This member joins the right elbow of an exoskeleton to its upper arm and sets the arm's length.

Origin: the elbow axis, midway between the case plates; x up the arm, y forward, z toward the wearer.
- Plates at z = ±7, with M5 bolts at (54, 22) and (73, -22). Pulley rim: 43 mm radius.
- An M6 sheath adjuster at (87, -21). Its wire runs forward and down, 41 degrees from the arm's line, to a 41 mm radius; thrust 750 N.
- M3 screws enter from both edges, y = ±27, at x = 64.
- The upper arm's groove is 28 mm wide, from z = -1.9 to 7.1, and spans 62 to 167 mm below the shoulder axis.
- In it stand a sprung 5 mm pin, 160 mm below that axis, and an M5 end-stop screw at 112 mm.
- Length: 260 to 300 mm in 10 mm steps.
- Bending: 36 Nm in the arm's plane.
- Five a year.

One piece of 6061 does two jobs: a block between the elbow's plates and a tongue in the upper arm's groove. Five a year are milled from solid.

The block is 14 mm thick and starts at x = 46.5, clear of the pulley. Its corner is cut square to the wire for the adjuster's nut, and a 7 mm way lets the wire through to the pulley.

The tongue is 27.8 x 8.8 mm, 0.2 mm under the groove each way, and runs to x = 195. At 300 mm of arm length, 62 mm of it is still held; at 260 mm it stays 3 mm short of the groove's end. Five 5.1 mm holes from x = 100 to 140 take the pin. A 5.3 mm slot, 45 mm long, lets the stop screw end the 40 mm of travel. Holes and slot lie on the middle line, where bending is least: 36 Nm gives only about 32 MPa.

The model, in CadQuery:

```python
"""Right arm slider."""

import math
import cadquery as cq

M5_CLEAR = 5.5
UPPER_RANGE = (260, 300)
CASE_GAP = 14
ROOT_HALF = 27
CASE_IN = CASE_GAP / 2
ELBOW_WIRE = 41
ELBOW_SEAT = (87, -21)
SLIDER_BOLTS = [(54, 22), (73, -22)]
SEAT_DEEP = 22
TAIL_SCREW_X = 64
TAIL_THREAD = 7
TONGUE = (28, 9)
TONGUE_PLAY = 0.2
SLIDER_ROOT = (46.5, 91)
SLIDER_END = 195
KNOB_X = -160
GUIDE_X = -112
INDEX_PITCH = 10
PLUNGER_PIN = 5
SLOT_X = (UPPER_RANGE[0] + GUIDE_X, UPPER_RANGE[1] + GUIDE_X)


def wire_heading(seat, radius):
    """The way that a wire leaves its seat to meet the pulley's far side."""
    x, y = seat
    angle = math.atan2(-y, -x) + math.copysign(math.asin(radius / math.hypot(x, y)), y)
    return cq.Vector(math.cos(angle), math.sin(angle), 0)


ELBOW_HEADING = wire_heading(ELBOW_SEAT, ELBOW_WIRE)


def facet(seat, heading):
    """What is cut from a corner so that an adjuster's nut sits square to its wire."""
    plane = cq.Plane(origin=(*seat, 0), xDir=heading, normal=(0, 0, 1))
    return cq.Workplane(plane).center(-6, 0).rect(12, 26).extrude(CASE_IN, both=True)


def wire_way(seat, heading, long, wide=7):
    plane = cq.Plane(origin=(*seat, 0), xDir=heading, normal=(0, 0, 1))
    return cq.Workplane(plane).center(SEAT_DEEP + long / 2, 0).slot2D(long, wide).extrude(CASE_IN, both=True)


SLIDER_SLOT, INDEX_HOLE, TONGUE_T = 5.3, PLUNGER_PIN + 0.1, TONGUE[1] - TONGUE_PLAY
INDEX_SPOTS = [(length + KNOB_X, 0) for length in range(UPPER_RANGE[0], UPPER_RANGE[1] + 1, INDEX_PITCH)]


def slider_root():
    low, high = SLIDER_ROOT
    return (
        cq.Workplane("XY", origin=((low + high) / 2, 0, 0))
        .box(high - low, 2 * ROOT_HALF, CASE_GAP)
        .edges("|Z")
        .edges("<X or >Y")
        .fillet(2)
        .cut(facet(ELBOW_SEAT, ELBOW_HEADING))
        .cut(wire_way(ELBOW_SEAT, ELBOW_HEADING, 48))
    )


def slider_tongue():
    high, half = SLIDER_ROOT[1], (TONGUE[0] - TONGUE_PLAY) / 2
    return (
        cq.Workplane("XY", origin=(0, 0, CASE_IN - TONGUE_T))
        .polyline([(high, -half), (SLIDER_END - 1, -half), (SLIDER_END, 1 - half), (SLIDER_END, half - 1), (SLIDER_END - 1, half), (high, half)])
        .close()
        .extrude(TONGUE_T)
    )


def slider_slot():
    return (
        cq.Workplane("XY")
        .center(sum(SLOT_X) / 2, 0)
        .slot2D(SLOT_X[1] - SLOT_X[0] + 5, SLIDER_SLOT)
        .extrude(CASE_IN, both=True)
    )


def make_right_arm_slider():
    slider = slider_root().union(slider_tongue()).cut(slider_slot())
    slider = slider.cut(cq.Workplane("XY").pushPoints(INDEX_SPOTS).circle(INDEX_HOLE / 2).extrude(CASE_IN, both=True))
    slider = slider.cut(cq.Workplane("XY").pushPoints(SLIDER_BOLTS).circle(M5_CLEAR / 2).extrude(CASE_IN, both=True))
    seat = cq.Plane(origin=(*ELBOW_SEAT, 0), xDir=(0, 0, 1), normal=ELBOW_HEADING)
    slider = slider.cut(cq.Workplane(seat).circle(6 / 2).extrude(SEAT_DEEP + 3))
    for way in (1, -1):
        tail = cq.Workplane("XZ", origin=(TAIL_SCREW_X, way * ROOT_HALF, 0))
        slider = slider.cut(tail.circle(3 / 2).extrude(way * TAIL_THREAD))
        slider = slider.cut(tail.circle(2.5 / 2).extrude(way * (TAIL_THREAD + 2)))
    return slider


result = make_right_arm_slider()
```
